- Holds an emergency stop button and a radio aerial behind the load deck of an outdoor carrier, within reach and clear of cargo.
- Datum: the hull's rear wall on its centre line; heights from the ground.
- Wall: two M8 threads at ±50, height 475. It is upright up to 504, then curves and slopes inward. A control panel fills it up to 435.
- Deck: ends 120 behind the wall, underside at 589, top at 614.
- Stop station: 68 x 68, four M4 screws at 40 x 54, button top 92 above its base. A cable gland, 24 across, leaves it forward for 28, its axis 13.5 above the base.
- Aerial: M8 stud, foot 24 across.
- Someone may lean on the button with 500 N.
- Nothing beyond 250 behind the wall. 24 a year.

The gland sets the height. With the shelf's top at 560, the gland tops out at 585.5 and passes under the deck's 589, while the button reaches 652, 38 above the deck. The station's front edge stands 14 behind the deck's end.

One fold in 8 mm 5052 sheet does the rest: a leg 140 wide on the wall from 440 to 560, and a shelf that runs 210 back. It is laser-cut, bent to 12 mm inside radius and tapped for the station's screws.

A 500 N lean at 168 from the wall puts 84 N m into the leg. Across the two screw holes 122 mm of width is left, so the stress is 65 MPa. The leg pivots on its lower edge, 35 below the screws, which pulls each M8 with 1.2 kN. The free corners have R8, since people brush past them.

CAD program (FreeCAD, mm):

```python
"""Tail bracket. It carries the stop button and the aerial out from under the deck.

y runs to the rear from the hull's middle, so the rear wall lies at y = 380; z is the height above the ground.
"""

import math

import FreeCAD as App
import Part
from FreeCAD import Vector

HULL_L = 760
TAIL_W, TAIL_T, TAIL_BEND_R, TAIL_BOTTOM, TAIL_TOP, TAIL_END, TAIL_R = 140, 8, 12, 440, 560, 590, 8
TAIL_SCREWS, TAIL_SCREW_Z = 100, 475
STATION_AT, AERIAL_AT = (30, 548), (-50, 565)  # behind the deck's end; the mushroom and the whip stand above the deck
STATION_HOLES = (40, 54)
CLEAR = {3: 3.4, 4: 4.5, 5: 5.5, 6: 6.6, 8: 9, 10: 11, 12: 13}
SIDES = (1, -1)


def corners_of(width, length):
    return [(sx * width / 2, sy * length / 2) for sx in SIDES for sy in SIDES]


def around(centres, points):
    return [(cx + x, cy + y) for cx, cy in centres for x, y in points]


def at_height(points, z):
    return [Vector(x, y, z) for x, y in points]


STATION_SCREWS = around([STATION_AT], corners_of(*STATION_HOLES))
TAIL_SEATS = [Vector(s * TAIL_SCREWS / 2, HULL_L / 2, TAIL_SCREW_Z) for s in SIDES]


def sink(d, depth, places, direction=Vector(0, 0, -1)):
    """A hole down from each of the places."""
    return [Part.makeCylinder(d / 2, depth, place, direction) for place in places]


wall, under = HULL_L / 2, TAIL_TOP - TAIL_T
outer_r = TAIL_BEND_R + TAIL_T
bend_y, bend_z = wall + outer_r, TAIL_TOP - outer_r


def at(y, z):
    return Vector(-TAIL_W / 2, y, z)


def bend_middle(r):
    return at(bend_y - r * math.sqrt(0.5), bend_z + r * math.sqrt(0.5))


profile = Part.Wire([
    Part.makeLine(at(wall, TAIL_BOTTOM), at(wall + TAIL_T, TAIL_BOTTOM)),
    Part.makeLine(at(wall + TAIL_T, TAIL_BOTTOM), at(wall + TAIL_T, bend_z)),
    Part.Arc(at(wall + TAIL_T, bend_z), bend_middle(TAIL_BEND_R), at(bend_y, under)).toShape(),
    Part.makeLine(at(bend_y, under), at(TAIL_END, under)),
    Part.makeLine(at(TAIL_END, under), at(TAIL_END, TAIL_TOP)),
    Part.makeLine(at(TAIL_END, TAIL_TOP), at(bend_y, TAIL_TOP)),
    Part.Arc(at(bend_y, TAIL_TOP), bend_middle(outer_r), at(wall, bend_z)).toShape(),
    Part.makeLine(at(wall, bend_z), at(wall, TAIL_BOTTOM)),
])
bracket = Part.Face(profile).extrude(Vector(TAIL_W, 0, 0))

# the free corners at the rear end and at the bottom
corners = [
    e for e in bracket.Edges
    if abs(abs(e.CenterOfMass.x) - TAIL_W / 2) < 1e-4
    and (abs(e.CenterOfMass.y - TAIL_END) < 1e-4 or abs(e.CenterOfMass.z - TAIL_BOTTOM) < 1e-4)
]
bracket = bracket.makeFillet(TAIL_R, corners)

holes = sink(CLEAR[8], TAIL_T, [seat + Vector(0, TAIL_T, 0) for seat in TAIL_SEATS], Vector(0, -1, 0))
holes += sink(CLEAR[8], TAIL_T, at_height([AERIAL_AT], TAIL_TOP))
holes += sink(4, TAIL_T, at_height(STATION_SCREWS, TAIL_TOP))

result = bracket.cut(holes)
Part.show(result)
```
